Heat must not leak from a 37 °C steel chamber to the cabinet's top cover or to the deck under it, in rooms down to 18 °C. One insulating panel lies at each place, so 6,000 are needed a year. Over the deck the space is 718 mm wide between side panels of insulation. These end 27 mm below the cover's inner face, and there the cover's own side flanges stand 766 mm apart. Both places are 499.5 mm deep between a front collar and the rear insulation. One panel is glued to the cover, the other to the deck. Measured from the cover's inner face, an earth tab on the chamber's roof comes within 28.5 mm; over the deck there are 39 mm up to the floor's heater. The heaters' surfaces can reach 70 °C. The panel carries no load.

Only insulation and fit count here, so the panel is a plain slab of moulded polystyrene bead foam, light and cheap to mould.

The tighter place sets the thickness. At 25 mm the slab clears the earth tab on the roof by 3.5 mm, and the same piece then serves above the deck. It also leaves air between foam and heater, which keeps the 70 °C surface off the polystyrene. The loss through one panel is 0.36 m² × 0.035 / 0.025 × 19 K = about 9.6 W.

It measures 716 x 499 mm, so over the deck it drops between the side panels with 1 mm to spare at each side, and in both places it closes the depth almost fully. Under the cover it lies 2 mm above the tops of the side panels, and a strip 25 mm wide along each side flange stays without foam; what leaks there comes on top of the 9.6 W. The edges lean by 1° for the mould and the corners have a 5 mm radius.

The model, in FreeCAD:

```python
"""Top foam, drawn as it lies on the deck: the face at z = 0 is glued down. Under the cover it is turned over, with that face up."""

import math

import FreeCAD as App
import Part
from FreeCAD import Vector

W = 770
T = 1
IN = W / 2 - T
BAY_Y = 565
FOAM = 25
FOAM_Y = 40


def rounded_rectangle(w, h, r, z):
    """Wire of a rectangle with rounded corners, centred on the z axis."""
    x, y = w / 2, h / 2
    up = Vector(0, 0, 1)
    return Part.Wire([
        Part.makeLine(Vector(x, -y + r, z), Vector(x, y - r, z)),
        Part.makeCircle(r, Vector(x - r, y - r, z), up, 0, 90),
        Part.makeLine(Vector(x - r, y, z), Vector(-x + r, y, z)),
        Part.makeCircle(r, Vector(-x + r, y - r, z), up, 90, 180),
        Part.makeLine(Vector(-x, y - r, z), Vector(-x, -y + r, z)),
        Part.makeCircle(r, Vector(-x + r, -y + r, z), up, 180, 270),
        Part.makeLine(Vector(-x + r, -y, z), Vector(x - r, -y, z)),
        Part.makeCircle(r, Vector(x - r, -y + r, z), up, 270, 360),
    ])


w = 2 * (IN - FOAM - 1)
h = BAY_Y - T - FOAM - FOAM_Y
t = FOAM
r = 5

# The sides draw in by 1 degree towards the bottom
inset = t * math.tan(math.radians(1))

bottom = rounded_rectangle(w - 2 * inset, h - 2 * inset, r - inset, 0)
top = rounded_rectangle(w, h, r, t)
panel = Part.makeLoft([bottom, top], True, True)

result = panel
Part.show(result)
```
